Between a robot's turning reducer and the column that carries its arm sits one connecting piece, 200 a year, which passes 33 Nm at peak and 36 Nm when the turn hits its stop. Heights count from the reducer's output face: the output is 64 mm across, with eight M3 threads, 8 mm deep, on a 54 mm circle; the column, 96 mm outside and 86 mm inside, begins at 36 mm and is held by four radial M4 screws at 43 mm. A loose stop ring, with a 70.6 mm bore, lies from 14 to 19 mm and must be dragged by a 6 mm pin at 42.5 mm radius; an inductive sensor of 1 mm range looks radially at −2.5 mm, from 35.6 mm radius, and needs a home mark. Anticlockwise from above, the pin stands 168.25° and the home mark 90° from one of the column's screws. The reducer's fast input shaft, 25 mm across, ends flush with the output face. A standing tube of 17.6 mm passes through its hollow, and above 29 mm carries a former 35 mm across, which at 51.3 mm widens to 35.7 mm radius.

Everything here is round about one axis, so the hub is turned from bar. A 6 mm deep skirt fits over the output's 64 mm rim and centres the hub; at the top, a spigot of 85.94 mm centres the column.

The web is 24 mm thick, so M3 × 30 screws reach 6 mm into the output. Above it, a 64 mm recess holds their heads and clears the standing former, and a 28 mm bore clears the tube and the end of the fast shaft. The spigot ends at 50 mm, 1.3 mm under the former's wide part.

If the motor pushes on at its peak when the turn hits its stop, the pin bears both torques: (36 + 33) / 0.0425 = 1,624 N. Its hole is 11 mm deep in the flange, and the peak pressure there is about 135 MPa. That and the threads speak for 7075-T6.

The skirt is 70 mm across, inside the ring's bore. A flat 1.5 mm deep on it takes the metal out of the sensor's 1 mm range, and so marks home.

The part in FreeCAD (millimetres):

```python
"""Theta hub. Bolted straight to the reducer's output, which its skirt centres on; the flat on the skirt marks home.
The part's z = 0 is the skirt's lower edge, 6 below the output's face. Sizes named _Z count from the robot's foot, where that face is at 222."""

import FreeCAD as App
import Part
from FreeCAD import Vector
from math import cos, radians, sin, tan


def polar(radius, angle):
    return (radius * cos(radians(angle)), radius * sin(radians(angle)))


def circle_of(count, diameter, first=0):
    return [polar(diameter / 2, first + k * 360 / count) for k in range(count)]


def upward(z, points):
    return [App.Placement(Vector(x, y, z), App.Rotation()) for x, y in points]


def radial(radius, z, angles):
    seats = []
    for a in angles:
        x, y = polar(radius, a)
        seats.append(App.Placement(Vector(x, y, z), App.Rotation(Vector(0, 0, 1), Vector(-x, -y, 0))))
    return seats


UPPER_ANGLE, FORE_ANGLE = -117.5, 141
HEADING = (UPPER_ANGLE + FORE_ANGLE) / 2
CLEARANCE = {2.5: 2.9, 3: 3.4, 4: 4.5, 5: 5.5, 6: 6.6}
DRILL_POINT = 140
EDGE = 0.3
LEAD_IN = 0.5
SLIP = 0.06
PIN_PRESS = 0.02
REDUCER_Z = 207
OUTPUT_D = 64
OUTPUT_H = 15
OUTPUT_SCREWS = circle_of(8, 54, 22.5)
HUB_Z, HUB_D, HUB_BORE, HUB_ROOM, HUB_FLANGE_Z, HUB_FLOOR_Z = 216, 70, 28, 64, 241.5, 246
THETA_SENSOR_Z = 219.5
HOME_FLAT = 1.5
DRAG_R = 42.5
DRAG_D = 6
DRAG_SUNK = 11
COLUMN_D = 96
COLUMN_Z = 258
COLUMN_BORE = 86
SPIGOT_H = 14
COLUMN_SCREW_Z, COLUMN_SCREW_ANGLES = (265, 484), (0, 90, 180, 270)


def half_section(*corners, base=0):
    """A lathe profile of (diameter, height) corners; a third number is a corner's chamfer. base is the height of the piece's origin."""
    points = [Vector(c[0] / 2, 0, c[1] - base) for c in corners]
    path = []
    for k, (corner, point) in enumerate(zip(corners, points)):
        neighbours = (points[k - 1], points[(k + 1) % len(points)])
        path += [point + (other - point).normalize() * corner[2] for other in neighbours] if len(corner) > 2 else [point]
    return Part.Face(Part.makePolygon(path + path[:1]))


def turned(*corners, base=0):
    return half_section(*corners, base=base).revolve(Vector(0, 0, 0), Vector(0, 0, 1), 360)


def holes(seats, *steps):
    """A stepped hole of (diameter, depth) corners at each seat."""
    tool = turned((0, steps[0][1]), *steps, *([(0, steps[-1][1])] if steps[-1][0] else []))
    return [tool.transformed(seat.toMatrix()) for seat in seats]


def drill_tip(diameter, depth):
    return [(diameter, depth), (0, depth + diameter / 2 / tan(radians(DRILL_POINT / 2)))]


def drilled(seats, diameter, depth):
    return holes(seats, (diameter, 0), (diameter, depth))


def reamed(seats, size, depth, play=0):
    return holes(seats, (size + play, 0), (size + play, depth), (size - 0.2, depth), *drill_tip(size - 0.2, depth + 0.6))


DRAG_AT = polar(DRAG_R, 180 - HEADING)

seat, spigot, top = REDUCER_Z + OUTPUT_H, COLUMN_BORE - SLIP, COLUMN_Z + SPIGOT_H
hub = turned((HUB_BORE, seat, EDGE), (OUTPUT_D, seat), (OUTPUT_D, HUB_Z, LEAD_IN), (HUB_D, HUB_Z, LEAD_IN), (HUB_D, HUB_FLANGE_Z), (COLUMN_D, HUB_FLANGE_Z, EDGE),
             (COLUMN_D, COLUMN_Z, EDGE), (spigot, COLUMN_Z), (spigot, top, 1), (HUB_ROOM, top, LEAD_IN), (HUB_ROOM, HUB_FLOOR_Z), (HUB_BORE, HUB_FLOOR_Z, EDGE), base=HUB_Z)
hub = hub.cut(Part.makeBox(40, HUB_D / 2 + HOME_FLAT, 2 * (THETA_SENSOR_Z - HUB_Z), Vector(-20, HUB_D / 2 - HOME_FLAT, 0)))
hub = hub.cut(drilled(upward(seat - HUB_Z, OUTPUT_SCREWS), CLEARANCE[3], HUB_FLOOR_Z - seat))
hub = hub.cut(reamed(upward(HUB_FLANGE_Z - HUB_Z, [DRAG_AT]), DRAG_D, DRAG_SUNK, -PIN_PRESS))
hub = hub.cut(drilled(radial(spigot / 2, COLUMN_SCREW_Z[0] - HUB_Z, COLUMN_SCREW_ANGLES), 4, 12))  # M4

result = hub
Part.show(result)
```
